- Carries the front bearings of a sanding spindle below its motor block.
- Datum: the block's underside, distances downward along the spindle.
- Block: 84 mm bore; four M5 threads on a 117 mm circle.
- Two 6205 bearings (25 x 52 x 15 mm) side by side, from 62 to 92 mm. They locate the shaft both ways.
- The shaft goes in from below with bearings and lock nut already fitted. The nut is 38 mm across and stands 7 mm above the bearings.
- Front cap from below: enters the bearing bore by 4 mm and holds the bearings up; four M4 on a 70 mm circle.
- 6,000 rpm. The pad is at 290 mm and takes 60 N sideways. The rear bearing is 180 mm above the middle of the front pair.
- Wood dust and occasional knocks. 200 a year.

The pad overhangs the front pair by 213 mm, so the pair carries 60 × (213 + 180) / 180 = 131 N. Strength is no issue; stiffness and true running are. I turn the snout from 6061 with thick walls: 106 mm outside, round a 52 mm bearing bore.

The bearings press in from below against an 8 mm shoulder. Its 46 mm hole lets the lock nut through with the shaft. Above the shoulder the bore opens to 76 mm to save weight.

The bearing bore is 0.02 mm tight. Aluminium grows faster than steel, and a rise of about 0.02 / (52 × 11 × 10⁻⁶) = 35 K would use that up, so the front cap also clamps the rings.

A collar, 128 mm across and 22 mm thick, takes the M5 screws outside the barrel. A 6 mm spigot centres the snout in the block. The nose is rounded to 4 mm.

The model, in build123d:

```python
"""Spindle snout. z runs up along the spindle, and the block's underside is at z = -272."""

import math
from dataclasses import dataclass
from build123d import *

STOCK = 3
FIT = 0.04
TIGHT = 0.02
PITCH = {3: 0.5, 4: 0.7, 5: 0.8, 6: 1, 8: 1.25, 10: 1.5, 12: 1.75, 14: 2, 16: 2}
CLEARANCE = {3: 3.4, 4: 4.5, 5: 5.5, 6: 6.6, 8: 9, 10: 11, 12: 13.5}
COUNTERBORE = {3: 6.5, 4: 8, 5: 10, 6: 11, 8: 14}
BLOCK_Z = (-180, -272)
STATOR_D = 90
COLLAR_D, COLLAR_Z, SNOUT_D, SNOUT_Z = 128, -294, 106, -368
FRONT_BEARING = (25, 52, 15)
FRONT_Z = -364


def point(axis, level, spot=(0, 0)):
    """A point at that level along X, Y or Z; spot holds the other two coordinates, in their order."""
    return Vector(*spot[:"XYZ".index(axis)], level, *spot["XYZ".index(axis):])


def toward(axis, sign, level, spot=(0, 0), turn=0):
    """The place of a round part whose own z runs along that axis."""
    across = (0, 1, 0) if axis == "X" else (1, 0, 0)
    return Location(Plane(point(axis, level, spot), x_dir=across, z_dir=point(axis, sign))) * Rot(0, 0, turn)


def rounded_face(axis, level, corners, r):
    face = Face(Wire.make_polygon([point(axis, level, c) for c in corners]))
    return face.fillet_2d(r, face.vertices()) if r else face


def grid(w, h, spot=(0, 0), turn=0):
    """The four corners of a rectangle."""
    corners = [Vector(a * w / 2, b * h / 2).rotate(Axis.Z, turn) for a, b in ((1, 1), (-1, 1), (-1, -1), (1, -1))]
    return [(spot[0] + c.X, spot[1] + c.Y) for c in corners]


def ring(d, count, spot=(0, 0), start=None):
    """A bolt circle; it starts half a pitch off the first axis unless told."""
    turns = [math.radians((180 / count if start is None else start) + 360 * k / count) for k in range(count)]
    return [(spot[0] + d / 2 * math.cos(t), spot[1] + d / 2 * math.sin(t)) for t in turns]


def slab(axis, start, end, size, spot=(0, 0), r=0, turn=0, draft=0):
    """A rectangular block from start to end, with corner radius r; with draft it narrows from its start."""
    first = rounded_face(axis, start, grid(*size, spot, turn), r)
    if not draft:
        return Solid.extrude(first, point(axis, end - start))
    less = abs(end - start) * math.tan(math.radians(draft))
    last = rounded_face(axis, end, grid(size[0] - 2 * less, size[1] - 2 * less, spot, turn), r)
    return Solid.make_loft([first.outer_wire(), last.outer_wire()], ruled=True)


@dataclass(frozen=True)
class Cut:
    """Machined features of one kind (face, seat, journal, drill, ream, tap), sunk along an axis from mouth to floor at each spot."""
    kind: str
    axis: str
    mouth: float
    floor: float
    d: float | tuple  # a pair for a rectangle
    spots: tuple
    head: tuple = (0, 0)  # counterbore: across, deep
    edge: float = 0  # a seat's lead-in, or a rectangle's corner radius
    pitch: float = 0
    thread: float = 0  # of the screws that go through

    @property
    def out(self):
        return math.copysign(1, self.mouth - self.floor)

    def solids(self):
        for spot in self.spots:
            if isinstance(self.d, tuple):
                yield slab(self.axis, self.mouth, self.floor, self.d, spot, self.edge)
                continue
            deep, (head, sunk), r = abs(self.mouth - self.floor), self.head, self.d / 2
            side = [(head / 2, 0), (head / 2, -sunk), (r, -sunk)] if head else [(r + self.edge, 0), (r, -self.edge)] if self.edge else [(r, 0)]
            side.append((r, -deep))
            if self.kind == "tap":
                side += [(r - self.pitch / 2, -deep), (r - self.pitch / 2, -deep - 2 * self.pitch)]
            if self.kind == "ream":
                side += [(r - 0.15, -deep), (r - 0.15, -deep - 1)]
            back = 0
            if self.kind == "journal":
                side[0], back = (r - self.edge, 0), r + 4 * STOCK
            half = Face(Wire.make_polygon([(x, 0, z) for x, z in ((back, 0), *side, (back, side[-1][1]))]))
            yield toward(self.axis, self.out, self.mouth, spot) * Solid.revolve(half, 360, Axis.Z)

    def seats(self):
        """Where a screw's head, or a fitting's shoulder, bears."""
        return [toward(self.axis, self.out, self.mouth - self.out * self.head[1], spot) for spot in self.spots]


def tapped(axis, mouth, floor, m, spots, pitch=0):
    return Cut("tap", axis, mouth, floor, m, tuple(spots), pitch=pitch or PITCH[m])


def bolted(axis, mouth, floor, m, spots, sunk=0):
    """Clearance holes for screws of thread m, counterbored if sunk."""
    return Cut("drill", axis, mouth, floor, CLEARANCE[m], tuple(spots), (COUNTERBORE[m], sunk) if sunk else (0, 0), thread=m)


def remove(*solids):
    add(list(solids), mode=Mode.SUBTRACT)


def machine(cuts):
    """Takes a piece's machined features off the part in hand: faces first, then holes."""
    for cut in cuts.values():
        if cut.kind in ("face", "seat", "journal"):
            remove(*cut.solids())
    if holes := [s for cut in cuts.values() if cut.kind in ("drill", "ream", "tap") for s in cut.solids()]:
        remove(*holes)


def contour(steps, edge=0.5):
    """A turned half section (radius, z, radius of the arc that ends there) from corners (diameter, z).
    Outside corners are chamfered by edge; a third figure is the corner's own radius, or, if negative, its chamfer."""
    corners = [Vector(s[0] / 2, s[1]) for s in steps]
    hand = math.copysign(1, sum(a.cross(b).Z for a, b in zip(corners, corners[1:] + corners[:1])))
    out = []
    for k, here in enumerate(corners):
        back, ahead = corners[k - 1] - here, corners[(k + 1) % len(corners)] - here
        size = steps[k][2] if len(steps[k]) > 2 else -min(edge, 0.4 * back.length, 0.4 * ahead.length)
        if here.X == 0 or not size or ahead.cross(back).Z * hand <= 0 or abs(back.get_angle(ahead) - 90) > 1:
            out.append((here.X, here.Y, 0))
            continue
        a, b = here + back.normalized() * abs(size), here + ahead.normalized() * abs(size)
        out += [(a.X, a.Y, 0), (b.X, b.Y, -hand * max(size, 0))]
    return out


def half_section(steps, edge=0.5):
    nodes = contour(steps, edge)
    with BuildSketch(Plane.XZ) as sketch:
        with BuildLine():
            for a, b in zip(nodes[-1:] + nodes, nodes):
                RadiusArc(a[:2], b[:2], b[2]) if b[2] else Line(a[:2], b[:2])
        make_face()
    return sketch.sketch


COLLAR_BOLTS = 117
SNOUT_BOLTS = ring(70, 4)
FRONT_SEAT = FRONT_BEARING[1] - TIGHT
FRONT_TOP = FRONT_Z + 2 * FRONT_BEARING[2]
SNOUT = [(FRONT_SEAT, SNOUT_Z), (SNOUT_D, SNOUT_Z, 4), (SNOUT_D, COLLAR_Z), (COLLAR_D, COLLAR_Z), (COLLAR_D, BLOCK_Z[1]), (STATOR_D - 6 - FIT, BLOCK_Z[1]),
         (STATOR_D - 6 - FIT, BLOCK_Z[1] + 6), (76, BLOCK_Z[1] + 6), (76, FRONT_TOP + 8), (46, FRONT_TOP + 8), (46, FRONT_TOP), (FRONT_SEAT, FRONT_TOP)]
SNOUT_CUTS = {"screws": bolted("Z", COLLAR_Z, BLOCK_Z[1] + 1, 5, ring(COLLAR_BOLTS, 4)), "cap screws": tapped("Z", SNOUT_Z, SNOUT_Z + 10, 4, SNOUT_BOLTS)}
steps = SNOUT
cuts = SNOUT_CUTS
edge = 0.5

with BuildPart() as part:
    revolve(half_section(steps, edge), Axis.Z)
    machine(cuts or {})

result = part.part
```
